Inside a spray nozzle, a fixed insert turns the flow into a cone or a straight jet, depending on how the outer cap is turned. Distances in mm, forward from the shoulder it rests on.

- Housing: bore Ø10, 2.5 deep, then wider. A key 1.4 wide and 0.7 high on the bore's wall, at the bottom, must stop rotation. Liquid arrives behind the insert, near the rim.
- Cap: flat inner face at 8, with a central hole Ø0.6. Its sleeve, Ø5.9 inside and Ø7.3 outside, reaches back to 3.6. Three slots in the sleeve, 0.8 wide and 120° apart, run from its open end to 6. At 0° one of them is at the top.
- Settings: spray at 0°, stream at 180°, shut at 90° and 270°.
- Valve stem: pushed in from behind on the axis, to 6.2 deep; ribs Ø3.3 tapering to Ø3.1, to be squeezed 0.15 a side.
- 5 bar at most, household cleaner.
- 5 million a year.

The fine channels all lie in one end face, so a plain two-part injection mould makes them. PP suits the cleaner and a light press fit.

A 10.1 mm plug, 2.5 mm long, presses into the bore. Three slots in its rim pass the liquid, and one of them takes the key. A 6 mm post carries the cap's sleeve with 0.05 mm of squeeze a side; its last 1.2 mm is eased, where the sleeve is stiff.

Six ports run 3 mm down the post, 60° apart. They overlap the sleeve's slots by 1 mm. Three lead to tangential channels and three to radial ones, each 0.6 mm wide and 0.7 mm deep, round a 3 mm swirl chamber. Half a turn of the cap changes from one set to the other. At a quarter turn each slot faces a land, with about 0.8 mm to the nearest port.

The blind hole for the valve tapers from 3.0 to 2.8 mm. The spray pattern needs testing.

CAD program (CadQuery, mm):

```python
"""Spinner. Z runs forward from the shoulder and +X is up, so the key's slot is at -X."""

from math import radians, tan
import cadquery as cq

WALL = 1.2
ROOT = 0.4
DRAFT = 1
PLAY = 0.2
TIGHT = 0.05
LEAD_IN = 0.3
NOSE_BORE_R = 5
SHOULDER_S = 6
SEAT_S = 3.6
CAP_L = 15
SLEEVE_L = 4.4
SLEEVE_T = 0.7
POST_R, POST_END, POST_RELIEF, PLUG_L, GATE_FLAT = 3, 1.8, 0.1, 2.5, 4.5
FEEDS = 3
SLOT_W = 1.6
PORT_W = 0.8
PORT_L = 3
SWIRL_R, SWIRL_ANGLE, CHANNEL_W, CHANNEL_DEPTH = 1.5, 22, 0.6, 0.7
VALVE_STEM_R = 1.4
VALVE_ROOM = 0.15
FLAP_PRELOAD = 0.3
SPINNER_L = PLAY + CAP_L - WALL - SHOULDER_S
VALVE_S = SEAT_S - FLAP_PRELOAD
VALVE_L = SHOULDER_S + SPINNER_L - POST_END - VALVE_S


def taper(length, angle=DRAFT):
    return length * tan(radians(angle))


plug, floor, bore = NOSE_BORE_R + TIGHT, SPINNER_L - POST_END, VALVE_STEM_R - taper(VALVE_L) + VALVE_ROOM

# a light press fit, shut in between the nose's shoulder and the cap
spinner = (
    cq.Workplane("XZ")
    .polyline([
        (bore + taper(floor), 0), (plug - LEAD_IN, 0), (plug, LEAD_IN), (plug, PLUG_L),
        (POST_R + taper(SPINNER_L - PLUG_L), PLUG_L), (POST_R, SPINNER_L - SLEEVE_L),
        (POST_R, SPINNER_L - WALL), (POST_R - POST_RELIEF, SPINNER_L),  # eased where the cap's sleeve is stiff
        (0, SPINNER_L), (0, floor), (bore, floor),
    ])
    .close()
    .revolve(360, (0, 0, 0), (0, 1, 0))
)

# the mouth of the bore and the root of the post
mouth = cq.selectors.BoxSelector((-2, -2, -0.1), (2, 2, 0.1), boundingbox=True)
root = cq.selectors.BoxSelector((-4, -4, PLUG_L - 0.1), (4, 4, PLUG_L + 0.1), boundingbox=True)
spinner = spinner.edges(mouth).fillet(ROOT).edges(root).fillet(ROOT)

gate = cq.Workplane("YZ", origin=(GATE_FLAT, 0, 0)).rect(4 * plug, 4 * plug).extrude(plug)
spinner = spinner.cut(gate)

# slots past the plug
slots = (
    cq.Workplane("XY")
    .polarArray(POST_R + SLEEVE_T + POST_R / 2, 180, 360, FEEDS)
    .rect(POST_R, SLOT_W)
    .extrude(SPINNER_L)
)
spinner = spinner.cut(slots)

top = cq.Workplane("XY", origin=(0, 0, SPINNER_L))
channels = (
    cq.Sketch()
    .circle(SWIRL_R)  # swirl chamber
    .parray(POST_R, 0, 360, FEEDS)  # tangential channels for spray
    .rect(2 * POST_R - CHANNEL_W, CHANNEL_W, SWIRL_ANGLE)
    .reset()
    .parray(POST_R, 180, 360, FEEDS)  # radial channels for stream
    .rect(2 * POST_R - SWIRL_R, CHANNEL_W)
    .reset()
    .clean()
)
spinner = spinner.cut(top.placeSketch(channels).extrude(-CHANNEL_DEPTH))

# a port down the post from each channel, which the cap's sleeve shuts
ports = (
    cq.Workplane("XY", origin=(0, 0, SPINNER_L))
    .polarArray(POST_R, 0, 360, 2 * FEEDS)
    .rect(2 * CHANNEL_DEPTH, PORT_W)
    .extrude(-PORT_L)
)
spinner = spinner.cut(ports)

result = spinner
```
